A guide rod's round spigot, 7.97 mm across, sits in a steel plate with slight play and must neither turn nor rock. An 8 mm bore enters the plate's end, square to the spigot; its axis passes 7 mm from the spigot's axis, so that it cuts into the seat. Measured along this bore from the spigot's axis, its mouth lies at 8.5 mm and its floor at 0.5 mm. An M4 screw with a low head, 7 mm across and 2.8 mm high, goes on through the floor into a thread and pulls with about 1,000 N. The screw's head must not stand out. Design the piece it pulls in; 3,000 a year.

The screw pulls along the bore, but the force is needed across it, on the spigot's flank. A wedge does that. The piece is a ring, 7.9 mm across and 3.4 mm long with a 4.2 mm hole, and its nose is hollowed to the spigot's own radius.

The hollow is turned all the way round. The piece then fits at any angle, and one chucking makes it complete. It meets the spigot on a slope of about 30° to the bore, so 1,000 N of pull gives 1,000/sin 30° = 2 kN of pressure, before friction.

That force acts along a narrow line, so the material is quenched and tempered 42CrMo4, blackened.

When tight, the back lies 4.9 mm from the spigot's axis and the nose 1.5 mm. The nose stays 1 mm off the floor, so it can always draw tighter, and the screw's head ends 0.8 mm below the mouth.

The part in FreeCAD (millimetres):

```python
"""Cotter. Its screw wedges it on the guide rod's spigot, which then can neither turn nor rock in its seat.

Z runs along the bore's axis, from the cotter's back at 0 inward to its nose; the spigot's axis lies at the height z = COTTER_BACK.
"""

import FreeCAD as App
import Part
from FreeCAD import Vector

SPIGOT_D = 7.97
COTTER_Y = 7
COTTER_D, COTTER_HOLE, COTTER_BACK, COTTER_L = 7.9, 4.2, 4.9, 3.4  # its back is measured from the rod's axis


cotter = Part.makeCylinder(COTTER_D / 2, COTTER_L)
cotter = cotter.cut(Part.makeCylinder(COTTER_HOLE / 2, COTTER_L))
cotter = cotter.cut(Part.makeTorus(COTTER_Y, SPIGOT_D / 2, Vector(0, 0, COTTER_BACK)))

result = cotter
Part.show(result)
```
